A gripper's jaw swings about 28 degrees each time it opens. This part is the bearing of the leg that locates the jaw along its pivot. The leg is a steel bar 31.75 mm thick with a reamed 12 mm hole. It hangs 1.6 mm from the end of a fixed sleeve, 14.7 mm across. An M8 bolt with a 14 mm head passes through leg and sleeve and has to be fully tightened, yet the leg must stay free. The pivot carries up to 600 N and is seldom oiled. Eighty a year.

A tight bolt and a free leg call for a bush that is slightly longer than the leg and takes the clamping itself. It is 33.65 mm long. Less its 1.5 mm collar and the 31.75 mm leg, that leaves 0.4 mm of end play, little enough to locate the jaw.

The bush does not bear a full tightening, so that need is not met. At the usual 25 N m an M8 bolt pulls with about 15.6 kN. Inside its chamfer the bush's end has only 41 mm² under the head, so it would bear 380 MPa, and common phosphor bronze bar yields at about 300. Leaving out the chamfer is no cure: the whole shank has 59 mm² and would still bear about 260 MPa, too near the yield for a pull that varies with the friction in the thread. A steel bush would bear the pull, but would run steel on steel with little oil. The bolt is therefore tightened to 15 N m and no more: about 9.4 kN, or 230 MPa. That still holds the bush fast, for 600 N at 17.5 mm from the sleeve needs about 4.3 kN.

The lead engineer has to choose: accept 15 N m, or allow the leg a 14 mm hole. The second also takes a 13.94 mm shank and an M8 washer, 16 mm across, under the bolt's head to retain the leg. The bush's end would then have 76 mm² and bear about 205 MPa at 25 N m.

The collar, 16 mm across, keeps the leg off the sleeve. At the other end the bolt's 14 mm head overlaps the 12 mm hole and retains the leg. The shank is 11.94 mm, for a running fit, and the bore of 8.2 mm passes the bolt.

Phosphor bronze runs well on steel with little oil. At 600 N over 12 × 31.75 mm the pressure is only 1.6 MPa. The bush is turned from bar and parted off in one holding. It costs less to replace than the leg, so it is the piece that should wear.

CAD program (FreeCAD, mm):

```python
"""Jaw bush."""

import FreeCAD as App
import Part
from FreeCAD import Vector

LEAD_IN = 0.5
JAW_BAR = (31.75, 25.4)
JAW_BUSH, JAW_GAP = (12, 16), 1.6  # its shank and its collar
LINK_HOLE = 8.2


def jaw_bush_length(play):
    return JAW_GAP + JAW_BAR[0] + 0.3 + 2 * play


def jaw_bush(play):
    shank, length = JAW_BUSH[0] - 0.06, jaw_bush_length(play)
    collar = JAW_GAP - 0.1
    bush = Part.makeCylinder(shank / 2, length - collar, Vector(0, 0, collar))
    top = [e for e in bush.Edges if abs(e.CenterOfMass.z - length) < 0.001]
    bush = bush.makeChamfer(LEAD_IN, top)
    bush = bush.fuse(Part.makeCylinder(JAW_BUSH[1] / 2, collar))
    bush = bush.cut(Part.makeCylinder(LINK_HOLE / 2, length + 2, Vector(0, 0, -1)))
    return bush.removeSplitter()


result = jaw_bush(0)
Part.show(result)
```
